In a folded servo gearbox this gear shares an axis with the output but turns freely about it. Zero height is the ledge that it rests on.
- Axle: 1.0 mm steel shaft that swings with the output.
- Ledge: an arc from 1.62 to 2.1 mm radius, 240 degrees long. A ball bearing lies inside it, lower down.
- Driven by: 10 teeth, module 0.2, 25 degrees, shift +0.25, 4.0 mm away, z = -0.35 to 1.25. Reduction 3 to 1. Under those teeth a wheel of 3.26 mm radius turns with them, and may float up 0.2 mm.
- Drives: 23 teeth, module 0.25, 25 degrees, shift -0.25, on that same neighbouring axis, z = 1.35 to 3.15, which may float up 0.2 mm.
- Output gear sits on top at z = 3.5, its bore's mouth 1.32 mm wide, and may press down with 20 N.
- Stall torque 15 N mm; damp air; 100,000 a year.

Besides its torque this gear is a column: whatever presses on the output goes through it to the ledge. So its height is exactly 3.5 mm and its top is a plain land, 1.7 mm across. Outside the output's bore mouth that land leaves 0.89 mm², and 20 N makes about 23 MPa, which damp nylon bears.

The wheel has 30 teeth and is 1.0 mm thick. Above it stands a 9-tooth pinion, which still reaches past the driven wheel when that floats up. At stall its teeth take 15 / 1.125 = 13 N. A shift of +0.25 strengthens them and leaves 0.36 mm of wall over the 1.02 mm bore. It is not enough for plain nylon: with one pair of teeth carrying the 13 N, the roots bear about 56 MPa, a quarter over the 45 at which damp PA6 yields. So the gear is moulded in PA6-GF30, which yields at about 110 MPa damp, about twice the load. Its glass would wear a soft axle, so the shaft's designer is asked for a hardened one, and teeth, bore and ledge are greased. The teeth on the neighbouring axis share these forces: at stall the driving ones bear about 50 MPa and the driven ones about 60, so their designer is asked for PA6-GF30 too.

One nylon moulding holds both sets of teeth. The gates sit in dimples 0.5 mm deep underneath, which keeps their stubs off the wheel that turns just below.

CAD program (CadQuery, mm):

```python
"""Third gear, moulded in PA6-GF30: at stall damp plain nylon would yield at the pinion's roots."""

import math
import cadquery as cq

WELL_H = 2.3
EASE = 0.05
PIN_LEAD_IN = 0.15
STAGES = [(0.15, 9, 39, 0.6, 22.5, 0.4), (0.2, 9, 31, 0.6, 25, 0.3), (0.2, 10, 30, 1.0, 25, 0.25), (0.25, 9, 23, 1.8, 25, 0.25), (0.25, 9, 23, 2.8, 25, 0.4)]
PINION_ADDENDUM, WHEEL_ADDENDUM, ROOT_ROUND = 0.9, 1.1, 0.4  # in modules
BACKLASH, TIP_ROOM, BORE_PLAY, TOOTH_CHAMFER = 0.02, 0.04, 0.02, 0.15
WHEEL_GAP = 0.35
LAND_H = 0.1
FLOOR_GAP = 0.2
LEVELS = [FLOOR_GAP - WELL_H + sum(s[3] + WHEEL_GAP for s in STAGES[:k]) for k in range(5)]  # each wheel's underside
GATE_R = 1.25
GATE_COUNT = 3
DIMPLE_D = 0.8
DIMPLE_H = [0.3, 0.3, 0.5, 0.5, 0.5]  # wheel by wheel; they keep the gates' stubs clear of what turns below
POT_SHAFT_D = 1.0


def polar(r, degrees):
    return r * math.cos(math.radians(degrees)), r * math.sin(math.radians(degrees))


def gear_radii(stage, wheel=False):
    """Root and tip radius of a stage's pinion or wheel."""
    module, pinion_teeth, wheel_teeth, _, _, shift = STAGES[stage]
    middle, own, mate = (wheel_teeth / 2 - shift, WHEEL_ADDENDUM, PINION_ADDENDUM) if wheel else (pinion_teeth / 2 + shift, PINION_ADDENDUM, WHEEL_ADDENDUM)
    return module * (middle - mate) - TIP_ROOM, module * (middle + own)


def gear_outline(module, teeth, pressure_angle, shift, root_r, tip_r, first_tooth):
    """Involute teeth with round roots; one tooth points along the angle first_tooth."""
    alpha = math.radians(pressure_angle)
    base_r, foot_r = module * teeth / 2 * math.cos(alpha), root_r + ROOT_ROUND * module
    start_r = base_r if base_r > foot_r + 0.1 * module else foot_r

    def half_tooth(r):
        roll = math.acos(base_r / max(r, base_r))
        return math.degrees((math.pi / 2 + 2 * shift * math.tan(alpha) - BACKLASH / module / 2) / teeth + math.tan(alpha) - alpha - math.tan(roll) + roll)

    step = 360 / teeth
    flank = [start_r + (tip_r - start_r) * share for share in (0, 0.15, 0.35, 0.65, 1)]
    outline = cq.Workplane("XY").moveTo(*polar(foot_r, first_tooth - half_tooth(foot_r)))
    for k in range(teeth):
        middle = first_tooth + k * step
        rise = [polar(r, middle - half_tooth(r)) for r in flank]
        fall = [polar(r, middle + half_tooth(r)) for r in reversed(flank)]
        if start_r > foot_r:
            outline = outline.lineTo(*rise[0])
        outline = (
            outline.threePointArc(rise[1], rise[2])
            .threePointArc(rise[3], rise[4])
            .threePointArc(polar(tip_r, middle), fall[0])
            .threePointArc(fall[1], fall[2])
            .threePointArc(fall[3], fall[4])
        )
        if start_r > foot_r:
            outline = outline.lineTo(*polar(foot_r, middle + half_tooth(foot_r)))
        outline = outline.threePointArc(polar(root_r, middle + step / 2), polar(foot_r, middle + step - half_tooth(foot_r)))
    return outline.close()


def pinion_outline(stage, toward):
    """A tooth points toward its wheel."""
    module, teeth, _, _, angle, shift = STAGES[stage]
    return gear_outline(module, teeth, angle, shift, *gear_radii(stage), toward)


def wheel_outline(stage, toward):
    """A gap faces its pinion."""
    module, _, teeth, _, angle, shift = STAGES[stage]
    return gear_outline(module, teeth, angle, -shift, *gear_radii(stage, wheel=True), toward + 180 / teeth)


def end_chamfer(r, z, size):
    """What a chamfer takes off teeth of tip radius r, whose ends look up at z."""
    return (
        cq.Workplane("XZ")
        .polyline([(r - size, z), (r + size, z - 2 * size), (r + size, z)])
        .close()
        .revolve(360, (0, 0, 0), (0, 1, 0))
    )


def bore(d, depth, chamfer_size):
    """A cored hole from z = 0 upward, with a lead-in at its mouth."""
    return (
        cq.Workplane("XZ")
        .polyline([(0, 0), (d / 2 + chamfer_size, 0), (d / 2, chamfer_size), (d / 2, depth), (0, depth)])
        .close()
        .revolve(360, (0, 0, 0), (0, 1, 0))
    )


stage = 2
axle_d = POT_SHAFT_D
top = LEVELS[4]
wheel_toward = 180
pinion_toward = 180

face, height = STAGES[stage][3], top - LEVELS[stage]
root_r, tip_r = gear_radii(stage + 1)

pinion = pinion_outline(stage + 1, pinion_toward).extrude(height - LAND_H)
pinion = pinion.cut(end_chamfer(tip_r, height - LAND_H, TOOTH_CHAMFER))
land = cq.Workplane("XY").circle(root_r - EASE / 2).extrude(height)
wheel = wheel_outline(stage, wheel_toward).extrude(face)
dimples = cq.Workplane("XY").polarArray(GATE_R, 0, 360, GATE_COUNT).circle(DIMPLE_D / 2).extrude(DIMPLE_H[stage])

result = (
    pinion.union(land)
    .union(wheel)
    .cut(dimples)
    .cut(bore(axle_d + BORE_PLAY, height, PIN_LEAD_IN))
)
```
